This shaft brings engine power into the reduction gearbox of an unmanned helicopter. It turns at 6,300 rpm with 25 N m, in splash oil. 250 are needed a year.

Positions run forward from the rear face of the rear bearing:
- 0 to 11: ball bearing 6202, bore 15.
- 16 to 34: a 50-tooth spur wheel, module 2, 20° pressure angle, on a centre distance of 70. The ratio is 2.5 to 1.
- 37 to 49: ball bearing 6004, bore 20.
- 52 to 59: lip seal for a 20 mm shaft.
- 62 to 76: one-way bearing, bore 20, with a 6 × 4 × 12 low key centred at 69. It is pressed on while an anvil backs the shaft's rear end.

A 2.5 to 1 ratio against 50 teeth needs 20 teeth, with a root diameter of 35. A loose pinion on a 26 mm shaft would have only 4.5 mm under its teeth before its keyway, so I cut the teeth into the shaft.

The tooth load is 25 / 0.020 = 1,250 N. Over the wheel's 18 mm face, root bending is 1,250 / (18 × 2 × 0.32) = 109 MPa. The pinion is 20 wide, which leaves 1 mm each side for assembly error.

16MnCr5 gives hard flanks over a tough core. The blank is turned, its keyway milled and its teeth hobbed; after case-hardening the seats are ground. Shoulders of 21 and 26 locate the two bearings.

The keyway is 2.5 deep, to suit the low key. Plain torsion in the 20 mm end is only 16 MPa. The shaft is 77 long and ends 1 mm beyond the one-way bearing.

The model, in build123d:

```python
"""Input shaft. Z runs forward; the rear face of the rear bearing, from which the brief measures, is at z = 88."""

import math
from build123d import *

def spot(axis, u, v, w):
    """The point w along an axis, at (u, v) on the other two in the order x, y, z."""
    return Vector({"x": (w, u, v), "y": (u, w, v), "z": (u, v, w)}[axis])


def polar(r, degrees, centre=(0, 0)):
    return centre[0] + r * math.cos(math.radians(degrees)), centre[1] + r * math.sin(math.radians(degrees))


SEAT = 0.01
SPUR = 2
SPUR_TEETH = (20, 50)
SPUR_Y = (103, 123)
BACKLASH = 0.12
CASE_FRONT = 99
FRONT_BEARING = 125
FREEWHEEL_Y = 150
KEY_6, FREEWHEEL_KEY = (6, 4, 12, 2.5), FREEWHEEL_Y + 7  # the low key of DIN 6885-3 that a CSK20P takes
CUT = Mode.SUBTRACT


def rect(u0, u1, v0, v1, r=0):
    return [(u0, v0, r), (u1, v0, r), (u1, v1, r), (u0, v1, r)]


def path(points, radii, closed=False):
    """Straights through the points, with an arc at each corner that has a radius."""
    runs = []
    for k, (p, r) in enumerate(zip(points, radii)):
        if not r or not closed and k in (0, len(points) - 1):
            runs.append((p,))
            continue
        a, b = (points[k - 1] - p).normalized(), (points[(k + 1) % len(points)] - p).normalized()
        half = math.radians(a.get_angle(b)) / 2
        runs.append((p + a * (r / math.tan(half)), p + (a + b).normalized() * (r / math.sin(half) - r), p + b * (r / math.tan(half))))
    edges = []
    for run, following in zip(runs, runs[1:] + runs[:1] * closed):
        if len(run) == 3:
            edges.append(Edge.make_three_point_arc(*run))
        if (following[0] - run[-1]).length > 1e-5:
            edges.append(Edge.make_line(run[-1], following[0]))
    return Wire(edges)


def outline(axis, corners, w=0):
    """A flat face square to an axis; a third number rounds that corner."""
    return Face(path([spot(axis, c[0], c[1], w) for c in corners], [c[2] if len(c) > 2 else 0 for c in corners], True))


def prism(axis, corners, w0, w1, mode=Mode.ADD):
    extrude(outline(axis, corners, w0), w1 - w0, dir=spot(axis, 0, 0, 1), mode=mode)


def turned(axis, profile, centre=(0, 0), mode=Mode.ADD):
    """Revolves a closed profile of (diameter, place along the axis); a third number chamfers that corner, or rounds it if negative."""
    corners = []
    for k, p in enumerate(profile):
        here, size = Vector(p[0] / 2, p[1]), p[2] if len(p) > 2 else 0
        if size > 0:
            near = [here + (Vector(q[0] / 2, q[1]) - here).normalized() * size for q in (profile[k - 1], profile[(k + 1) % len(profile)])]
            corners += [(q.X, q.Y, 0) for q in near]
        else:
            corners.append((here.X, here.Y, -size))
    face = Face(path([spot(axis, centre[0] + r, centre[1], w) for r, w, _ in corners], [c[2] for c in corners], True))
    revolve(face, Axis(spot(axis, *centre, 0), spot(axis, 0, 0, 1)), mode=mode)


def slot(axis, centre, length, width, w0, w1, mode=Mode.ADD):
    """A round-ended bar that lies along the second of the other two axes."""
    prism(axis, rect(centre[0] - width / 2, centre[0] + width / 2, centre[1] - length / 2, centre[1] + length / 2, width / 2), w0, w1, mode)


def keyway(d, key, at):
    slot("x", (0, at), key[2] + 0.2, key[0], d / 2 - key[3], d / 2 + 1, CUT)


def flank(module, teeth, backlash):
    """(radius, half the tooth's angle) from root to tip of an involute tooth."""
    pitch = module * teeth / 2
    base, root = pitch * math.cos(math.radians(20)), pitch - 1.25 * module
    involute = lambda r: math.tan(a := math.acos(min(base / r, 1))) - a
    low = max(base, pitch - 0.9 * module)
    radii = [root] + [low + (pitch + module - low) * f for f in (0, 0.25, 0.5, 0.75, 1)]
    half = [math.degrees((math.pi * module / 2 - backlash) / (2 * pitch) + involute(pitch) - involute(r)) for r in radii]
    half[0] = half[1] + math.degrees(0.13 * module / root)
    return list(zip(radii, half))


def spur_teeth(module, teeth, z0, z1):
    side, edges = flank(module, teeth, BACKLASH), []
    for k in range(teeth):
        up, down, onward = ([(*polar(r, 360 * n / teeth + s * a), z0) for r, a in side] for n, s in ((k, -1), (k, 1), (k + 1, -1)))
        edges += [Edge.make_line(*up[:2]), Edge.make_spline([Vector(p) for p in up[1:]]), Edge.make_line(up[-1], down[-1]),
                  Edge.make_spline([Vector(p) for p in down[:0:-1]]), Edge.make_line(down[1], down[0]), Edge.make_line(down[0], onward[0])]
    extrude(Face(Wire(edges)), z1 - z0, dir=(0, 0, 1))


with BuildPart() as shaft:
    turned("z", [(0, 88), (15 + SEAT, 88, 0.5), (15 + SEAT, CASE_FRONT), (21, CASE_FRONT), (21, SPUR_Y[0]), (26, SPUR_Y[0]), (26, FRONT_BEARING), (20 + SEAT, FRONT_BEARING), (20 + SEAT, FREEWHEEL_Y + 15, 0.8), (0, FREEWHEEL_Y + 15)])
    spur_teeth(SPUR, SPUR_TEETH[0], *SPUR_Y)
    keyway(20, KEY_6, FREEWHEEL_KEY)

result = shaft.part
```
